This bracket swings 180 degrees round a servo and carries the next link of a hobby robot. Heights run along the output axis from the outer face of the servo's holder. At height 0 it pivots on a 2.5 mm nylon rivet in the holder. At 35.5 lies the underside of a 16.4 mm wide drive plate, joined by two 3 mm rivets 12 mm out from the axis and 8 mm apart. Under the plate a 6.9 mm hub projects 1.4 mm, and 2.7 mm screw heads project 1.1 mm at 6.8 and 12.8 mm out. The servo's shaft stands up to 36.8 and its tower to 32.8 when the bracket goes on. The holder's corners sweep 13.5 mm. The next link bolts on within 25 mm of the axis, through four 3.2 mm holes in an 8 mm square. Stall is 0.216 N m. 20,000 a year, packed under 20 mm thick.

The shaft already stands when this part arrives, so it must slide in from the side. One leg ends in an open fork 7.6 wide, which passes the shaft and later takes the hub. The other leg runs 0.5 mm below the holder with a 2.7 pivot hole. That makes the span 37 over the legs.

It is 1 mm 5052 aluminium, blanked and formed, then pierced, so that pivot and fork line up whatever the bends do. The web stands 22 mm out. Its 45 degree shoulders begin about 15 mm out, clear of the holder's corners, and two pressed ribs across each stiffen them.

The rivet holes for the drive are 3.0, filled by their rivets to limit play. Two 3.2 holes clear the screw heads. The web has eight holes on an 11.3 circle, so the next link can be turned in 45 degree steps. That ring sets the width of 16.4.

The model, in build123d:

```python
"""Yoke. The web's outer face lies on z = 0 about its ring of holes; the long leg is at -x.

The brief's heights run along +x, from x = -14.5; the output axis lies at z = -22.
"""

import math
from build123d import *

HORN_HOLES = [4.8 + 2.0 * k for k in range(6)]
SHEET, BEND_R, GRID, RIVET_HOLE, CENTRE_HOLE = 1.0, 1.0, 8.0, 3.2, 2.5
YOKE_W, YOKE_SPAN, YOKE_RING, SHOULDER = 16.4, 37.0, 16.0, 6.3  # the ring's centre is 16 from the long leg
YOKE_REACH, LEG_CORNER, PIVOT_HOLE = 22.0, 4.0, 2.7
FORK_D, FORK_END, FORK_CORNER = 7.6, 1.6, 1.5  # the short leg's fork: width, reach past the axis, corner radius
RIB_PITCH, RIB_R, RIB_DEPTH = 6.0, 1.0, 0.4
RING_R = GRID / math.sqrt(2)
RIVET_ROW = 12.0
DRIVE_HOLE = 3.0  # the two rivets that drive the yoke fill their holes
PLATE_SCREWS = (HORN_HOLES[1], HORN_HOLES[4])  # the screw heads under the drive plate, out from the axis
RING = [(RING_R * math.cos(k * math.pi / 4), RING_R * math.sin(k * math.pi / 4), RIVET_HOLE) for k in range(8)]
RIVET_PAIR = [(i * GRID, RIVET_ROW, DRIVE_HOLE) for i in (-0.5, 0.5)]
WEB_HOLES = [(0, 0, CENTRE_HOLE), *RING]
LONG_LEG_HOLES = [(0, 0, PIVOT_HOLE), *RING, *RIVET_PAIR]
SHORT_LEG_HOLES = [*RIVET_PAIR, *[(0, r, RIVET_HOLE) for r in PLATE_SCREWS]]


def punched(holes):
    with BuildSketch(mode=Mode.PRIVATE) as pattern:
        for x, y, d in holes:
            with Locations((x, y)):
                Circle(d / 2)
    return pattern.sketch


def yoke_form(inset, depth, width):
    """All that lies under the yoke's outer face (inset 0) or its inner face (inset SHEET), ribs pressed in."""
    left, right, slant = -YOKE_RING + inset, YOKE_SPAN - YOKE_RING - inset, SHOULDER - inset * (2 - math.sqrt(2))
    with BuildPart(mode=Mode.PRIVATE) as form:
        with BuildSketch(Plane.XZ) as section:
            Polygon((left, -depth), (right, -depth), (right, -inset - slant), (right - slant, -inset),
                    (left + slant, -inset), (left, -inset - slant), align=None)
            fillet(section.vertices().filter_by(lambda v: v.Y > -depth + 1), BEND_R + SHEET - inset)
        extrude(amount=width / 2, both=True)
        for side, x in ((-1, -YOKE_RING), (1, YOKE_SPAN - YOKE_RING)):
            shoulder = Plane((x - side * SHOULDER / 2, 0, -SHOULDER / 2), x_dir=(0, 1, 0), z_dir=(side, 0, 1))
            with Locations(shoulder.offset(RIB_R - RIB_DEPTH)), GridLocations(RIB_PITCH, 0, 2, 1):
                Cylinder(RIB_R + inset, 3 * SHOULDER, rotation=(90, 0, 0), mode=Mode.SUBTRACT)
    return form.part


depth, split = YOKE_REACH + YOKE_W / 2, YOKE_SPAN / 2 - YOKE_RING
side_view = Plane.YZ.offset(split).shift_origin((split, 0, -YOKE_REACH))
with BuildPart() as yoke:
    add(yoke_form(0, depth, YOKE_W))
    add(yoke_form(SHEET, depth + 1, YOKE_W + 2), mode=Mode.SUBTRACT)
    fillet(yoke.edges().filter_by(Axis.X).group_by(Axis.Z)[0].group_by(Axis.X)[0], LEG_CORNER)
    with BuildSketch(side_view):  # the short leg forks round the hub under the drive plate
        with Locations((0, -FORK_END)):
            Rectangle(2 * YOKE_W, YOKE_W, align=(Align.CENTER, Align.MAX))
        Rectangle(FORK_D, 2 * FORK_END, align=(Align.CENTER, Align.MAX))
        Circle(FORK_D / 2)
        add(punched(SHORT_LEG_HOLES))
    extrude(amount=YOKE_SPAN, mode=Mode.SUBTRACT)
    short_leg = yoke.edges().filter_by(Axis.X).filter_by(lambda edge: edge.center().X > 0)
    fillet(short_leg.group_by(Axis.Z)[0], FORK_CORNER)
    extrude(side_view * punched(LONG_LEG_HOLES), -YOKE_SPAN, mode=Mode.SUBTRACT)
    extrude(punched(WEB_HOLES), -2 * SHEET, mode=Mode.SUBTRACT)

result = yoke.part
```
